A hinged flap at the heel of a pallet truck's forks senses when the pallet is fully in. This part carries one of the flap's two pivots and also stops the flap when it swings out. From the pivot axis, the carriage plate that supports the part is 7 mm in front, and the inner face of the hanging flap is 7 mm behind. A spring swings the flap's lower end out by 5 degrees, where it must stop. The spring's moment is about 2 N m, shared by both pivots. Each pivot is a shoulder screw with an M5 thread 9.5 mm long, entering from the side. On its shoulder turns an ear of the flap, 8 mm thick, 1 mm from the part's side and 1 mm from the carriage plate. A pallet's push is taken elsewhere. The yearly need is 300, for dry indoor use.

With 14 mm between the carriage plate and the flap, there is room for a small block and little else. I cut it by laser from 10 mm S235 plate, which gives the 9.5 mm thread its full length, and weld its straight back to the carriage.

Below the pivot the edge stands 6 mm behind the axis, 1 mm clear of the hanging flap. Above it, from 14 to 22 mm up, the edge slopes at 5 degrees. When the flap's lower end swings out, its upper part swings in and lands flat on that slope. A small recess just below keeps the contact up there, where the lever is longest. At 18 mm, each lug's 1 N m becomes about 56 N.

The lug is 52 mm tall, which gives a long weld. It runs down the side away from the screw's head and across both ends. The side where the screw enters gets no weld, as a bead there would foul the flap's ear.

The model, in build123d:

```python
"""Flap lug. Its upper edge stops the flap when it is out."""

import math
from build123d import *

CUT = Mode.SUBTRACT
HEEL_X = 222
HEEL_T = 10
FLAP_AT = (229, 320)
FLAP_TILT = 5
FLAP_OFF = 7


def cos(a):
    return math.cos(math.radians(a))


def tan(a):
    return math.tan(math.radians(a))


def outline(*points):
    """A closed outline; a third number is that corner's radius."""
    with BuildSketch(mode=Mode.PRIVATE) as sketch:
        Polygon(*[p[:2] for p in points])
        for p in points:
            if len(p) > 2 and p[2]:
                fillet(sketch.vertices().sort_by_distance(p[:2])[0], p[2])
    return sketch.sketch


def pierced(d, points):
    with Locations(*points):
        Circle(d / 2, mode=CUT)


back = HEEL_X - FLAP_AT[0]
with BuildPart() as part:
    with BuildSketch(Plane.XZ):
        add(outline((back, -30), (FLAP_OFF - 1, -30), (FLAP_OFF - 1, 6), (FLAP_OFF - 3, 10), (FLAP_OFF / cos(FLAP_TILT) - 14 * tan(FLAP_TILT), 14), (FLAP_OFF / cos(FLAP_TILT) - 22 * tan(FLAP_TILT), 22), (back, 22)))
        pierced(5, [(0, 0)])
    extrude(amount=HEEL_T / 2, both=True)

result = part.part
```
